Background: a bare ribbon coil at about 400 °C must be held round a steel bar without touching it, and its turns must stay apart. Four of these parts do that for each coil, two end to end in front and two behind, all to one shape. Datum: the coil's axis x, from the middle of the bar.

- Bar: a channel of 1.9 mm sheet with a flange in front and one behind, 40 mm wide, 24.9 mm high, 221 mm long, centred on the axis.
- Coil: mean radius 36 mm, pitch 13 mm, ribbon 7.94 mm radially by 3 mm along x.
- Turns cross the front at x = 0, ±13 … ±104 mm, and the rear at ±6.5 … ±97.5 mm.
- The coil is screwed on after these parts are in place, and must then trap them on the bar.
- Nothing may stand out beyond the coil's outside.
- 40,000 a year.

Front and rear differ by half a pitch: seventeen crossings in front, sixteen behind. A piece with eight grooves serves both. One end stops at half a tooth, the other has a nose that makes a whole one. Behind, the half teeth meet with 1 mm between them; in front, the noses flank the middle turn, 7 mm apart.

Steatite takes the heat, and 40,000 a year suit die-pressing. The grooves open outward and the notch inward, so the die draws straight off. I leave it unglazed to keep the grooves' play.

The notch has 0.6 mm of play above and below the bar. Grooves are 5 mm wide at the bottom and flare outward, for a 3 mm ribbon: 1 mm a side takes firing scatter and springback while the coil is screwed on. They lean 3.3° to follow the helix. Teeth end at a radius of 38 mm, inside the coil's 40. The ceramic between groove and notch is over 7 mm thick.

The model, in build123d:

```python
"""Saddle. Half of one row, about the coil's axis x: half a tooth at one end, and a nose that makes a whole one at the other.

Drawn as a front piece, with x = 0 midway along its grooves; that point lies at x = -58.5 from the middle of the bar.
"""

from math import atan, degrees, pi
from build123d import *

THICK = 1.9
PLATE = 3.04  # with BUSH_H and THICK, makes up the bar's height
BUSH_H = 20
PITCH = 13
COIL_R = 36
RIBBON_W = 7.938
BAR_W = 40
SADDLE_R, SADDLE_H, SADDLE_BACK, SADDLE_CORNER, GROOVES = 38, 48, 14, 3, 8
GROOVE_W, GROOVE_MOUTH_W, SADDLE_NOSE = 5, 6.5, 3
GROOVE_PLAY, BAR_PLAY, SADDLE_GAP = 0.5, 0.6, 1  # room for firing scatter, bow and the coil's springback
BAR_H = PLATE + BUSH_H + THICK
SADDLE_L = GROOVES * PITCH
HELIX_ANGLE = degrees(atan(PITCH / (2 * pi * COIL_R)))


def groove():
    """A ring about x that clears one turn of the ribbon."""
    with BuildPart() as cutter:
        with BuildSketch():
            with Locations((0, COIL_R - RIBBON_W / 2 - GROOVE_PLAY)):
                Polygon((-GROOVE_W / 2, 0), (GROOVE_W / 2, 0), (GROOVE_MOUTH_W / 2, RIBBON_W), (-GROOVE_MOUTH_W / 2, RIBBON_W), align=None)
        revolve(axis=Axis.X)
    return cutter.part


skew = Rot(0, -HELIX_ANGLE, 0)
with BuildPart() as saddle:
    with BuildSketch(Plane.YZ) as section:
        Circle(SADDLE_R)
        with Locations((-SADDLE_BACK, 0)):
            Rectangle(SADDLE_R, SADDLE_H, align=(Align.MAX, Align.CENTER), mode=Mode.INTERSECT)
        fillet(section.vertices(), SADDLE_CORNER)
        RectangleRounded(BAR_W + BAR_PLAY, BAR_H + 2 * BAR_PLAY, BAR_PLAY, mode=Mode.SUBTRACT)  # straddles the bar's flange
    extrude(amount=SADDLE_L, both=True)
    for x, keep in (((SADDLE_GAP - SADDLE_L) / 2, Keep.TOP), (SADDLE_L / 2 + SADDLE_NOSE, Keep.BOTTOM)):
        split(bisect_by=Plane(Pos(x, 0, 0) * skew * Plane.YZ.location), keep=keep)
    with Locations(*[at * skew for at in GridLocations(PITCH, 0, GROOVES, 1)]):
        add(groove(), mode=Mode.SUBTRACT)

result = saddle.part
```
